Four of these hang a plate under the deck of a rail-borne robot, at the corners of a 136 × 196 mm rectangle. The plate carries the pan drive and the camera head, about 7.5 kg in all.

The deck's underside and the plate's upper face must be 130.56 mm apart. Both have holes for M6 screws on the pillar's axis; 12 mm of screw reaches in from the deck and 11 mm from the plate.

When the robot runs into its end buffer it stops from 1 m/s in about 10 mm. That is 50 m/s² on average, but the buffer's force rises as it is squeezed, so the peak is about 100 m/s², which puts some 190 N sideways on each pillar. The space is inside a cover, dry but not sealed. Yearly need: 400.

Length and squareness matter here; the rest is plain bar. I take bright 12 mm 6061 bar, face it to 130.56 mm, chamfer both ends by 0.5 mm and tap each M6, 14 mm deep. That takes the longer screw with 2 mm to spare.

In a buffer hit the plate moves sideways while both pillar ends stay upright, so the moment at each end is 190 × 65 = 12.4 N m. The weakest section is the tapped end, a 12 mm round with a 6 mm hole, of 159 mm³. That gives 78 MPa, a third of the 240 MPa at which 6061-T6 yields. The plate moves about 0.5 mm.

The model, in CadQuery:

```python
"""Pillar."""

import cadquery as cq

DECK_TOP = 20
DECK_T = 7.94
DECK_UNDER = DECK_TOP - DECK_T
PAD = -24
PAN_GEAR_Z = -87
PAN_FLANGE_T = 7.5
PILLAR_D = 12
PAN_PAD_Z = PAN_GEAR_Z + PAD
PAN_PLATE_TOP = PAN_PAD_Z - PAN_FLANGE_T
PITCH = {3: 0.5, 4: 0.7, 5: 0.8, 6: 1, 10: 1.5}
THREAD_DEPTH = {"box": 14, "clip": 9, "side plate": 14, "tower": 10, "motor plate": 10, "axle": 10, "worm": 8, "pillar": 14,
                "cover": 8, "bracket": 8, "encoder": 6, "board": 5, "pod": 5.5}  # of the blind threads
LEAD_IN = 0.5


def tapped(wp, d, depth):
    """A blind thread, drilled three pitches deeper."""
    return wp.cboreHole(d - PITCH[d], d, depth, depth + 3 * PITCH[d])


pillar = (
    cq.Workplane("XY")
    .circle(PILLAR_D / 2)
    .extrude(DECK_UNDER - PAN_PLATE_TOP)
    .faces("<Z or >Z")
    .edges()
    .chamfer(LEAD_IN)
)
for end in ("<Z", ">Z"):
    pillar = tapped(pillar.faces(end).workplane(), 6, THREAD_DEPTH["pillar"])

result = pillar
```
